This part sits between the sole plate of a prosthetic foot and the floor of its shell, and takes the landing at each step: up to 1,200 N. Measure from the shin axis, at the plate's flat underside. Forward of 18 mm behind the axis, this underside curves gently down, by 0.5 mm at the axis itself.

The shell's floor is 14.8 mm below the underside at 26 mm behind the axis, and rises by 6° toward the heel. A 6 mm pin, 24 mm long, lies across the foot 18.8 mm behind, with its lower half below the plate. A webbing loop, 13 mm wide and 11.1 mm front to back, hangs round it to 4.5 mm below the plate and sinks a further 7.4 mm when the heel is loaded. At 37.6 mm behind, the plate has a cup 15 mm across with a floor only 2 mm thick, and a 3 mm hex key must pass up through a 5 mm hole in it. The part stays on the plate for life, in damp shoes. Quantity: 6,000 a year.

Rubber cushions the landing and tolerates damp. It is compression moulded in halves that part along the middle of the foot, with a core from above for the openings.

The pad is 26 mm wide with 3 mm edge radii, and its side view is a rounded rocker, cut flat at 6° to sit on the floor. The webbing can reach 4.5 + 7.4 = 11.9 mm below the plate, which leaves under 3 mm of rubber, so its slot of about 12 × 14 mm goes right through. A half-round bed across the top takes the lower half of the pin.

Behind the main block, a 3 mm lip runs back under the cup and adds area for the glue that holds the pad to the plate. It is soft and hangs about 10 mm clear of the shell's floor, so it doesn't support the cup's thin floor, which must carry its load alone. A 5 mm notch, open to the rear, lets the key past. Each flank has a shallow oval scoop.

The model, in CadQuery:

```python
"""Heel pad. x runs rearward from the shin axis and z up; the plate's flat underside is at z = 25.6."""

import cadquery as cq

LEAN = 6
FOOT_DROP = 8
PLATE_BOTTOM = [(-175, 12.9), (-150, 12), (-136, 11.2), (-110, 10.1), (-96, 9.7), (-82, 9.9), (-70, 11.4), (-58, 14.1), (-43, 17.8), (-22, 22.5), (-2, 25), (18, 25.6)]
SOLE_Z = PLATE_BOTTOM[-1][1]
PLATE_END = 65
LAP_GAP = 0.04
BAND_X = 18
BAND_W = 13
BAND_T = 1.5
BAND_EYE_PLAY = 0.3
BAND_PLAY = 0.8
PIN_D = 6
PIN_PLAY = 0.1
PIN_LOWER_Z = SOLE_Z
SET_X = 37.6
KEY_HOLE_D = 5
HEEL_PAD_SIDE = [(3.5, 21.8), (11, 16), (17, 12.9), (26, 10.3), (34, 11), (38, 13.8), (39, 17.5), (37, 22), (31, 29), (15, 34), (0, 29)]
HEEL_LIP = (30, 42.5, 24, 3)  # from, to, width, thickness
HEEL_PAD_W, HEEL_PAD_EDGE_R = 26, 3
HEEL_SCOOP, HEEL_SCOOP_AT, HEEL_SCOOP_DEPTH = (20, 7.6), (25, 18.8), 2.4
FOOT = cq.Location((0, 0, -FOOT_DROP), (0, 1, 0), LEAN)
FLOOR = cq.Plane(FOOT.inverse)
BAND_R = PIN_D / 2 + BAND_EYE_PLAY
BAND_ROOM_L, BAND_ROOM_X = 2 * BAND_R + 3 * BAND_T + 2 * BAND_PLAY, BAND_X + (BAND_T + LAP_GAP) / 2
BAND_SLOT = (BAND_ROOM_L, BAND_W + 2 * BAND_PLAY)


def slab(points):
    """All that lies under a face of the plate."""
    (x0, z0), (x1, z1) = points[:2]
    side = (
        cq.Workplane("XZ")
        .spline(points, tangents=[(x1 - x0, z1 - z0), (1, 0)])
        .lineTo(PLATE_END, points[-1][1])
        .lineTo(PLATE_END, -20)
        .lineTo(x0, -20)
        .close()
        .val()
    )
    return cq.Workplane(obj=cq.Solid.makeLoft([side.translate(cq.Vector(0, y, 0)) for y in (-40, 40)], True))


def lower_pin_bed(length):
    """Half of it lies in the plate, which takes the band's pull, and half in the heel pad."""
    return (
        cq.Workplane("XZ", origin=(BAND_ROOM_X, length / 2, PIN_LOWER_Z))
        .circle(PIN_D / 2 + PIN_PLAY)
        .extrude(length)
    )


def heel_pad_hollows():
    """The slot that the rear band sinks into at heel strike, the bed of its pin, and the notch for the hex key"""
    band_slot = cq.Sketch().rect(BAND_SLOT[0] - BAND_PLAY, BAND_SLOT[1] - BAND_PLAY).vertices().fillet(0.5)
    key_notch = (
        cq.Workplane("XY", origin=(SET_X + 5, 0, 5))
        .slot2D(10 + KEY_HOLE_D, KEY_HOLE_D)
        .extrude(30, taper=-1)
    )
    return (
        cq.Workplane("XY", origin=(BAND_ROOM_X, 0, 5))
        .placeSketch(band_slot)
        .extrude(30, taper=-1)
        .union(key_notch)
        .union(lower_pin_bed(HEEL_PAD_W + 2))
    )


pad = (
    cq.Workplane("XZ")
    .spline(HEEL_PAD_SIDE, periodic=True, makeWire=True)
    .extrude(HEEL_PAD_W / 2)
    .mirror("XZ", union=True)
    .faces("|Y")
    .edges()
    .fillet(HEEL_PAD_EDGE_R)
)

scoop = (
    cq.Workplane("XZ", origin=(HEEL_SCOOP_AT[0], 0, HEEL_SCOOP_AT[1]))
    .workplane(offset=HEEL_PAD_W / 2 - HEEL_SCOOP_DEPTH)
    .ellipse(HEEL_SCOOP[0] / 2 - 2, HEEL_SCOOP[1] / 2 - 1.2)
    .workplane(offset=HEEL_SCOOP_DEPTH + 0.5)
    .ellipse(HEEL_SCOOP[0] / 2, HEEL_SCOOP[1] / 2)
    .loft()
)
pad = pad.cut(scoop).cut(scoop.mirror("XZ"))

lip = (
    cq.Workplane("XY", origin=((HEEL_LIP[0] + HEEL_LIP[1]) / 2, 0, SOLE_Z - HEEL_LIP[3]))
    .placeSketch(cq.Sketch().rect(HEEL_LIP[1] - HEEL_LIP[0], HEEL_LIP[2]).vertices().fillet(3))
    .extrude(HEEL_LIP[3] + 1, taper=-20)
)
above_floor = cq.Workplane(FLOOR).rect(200, 200).extrude(60)

result = (
    pad.union(lip)
    .intersect(slab(PLATE_BOTTOM))
    .cut(heel_pad_hollows())
    .intersect(above_floor)
)
```
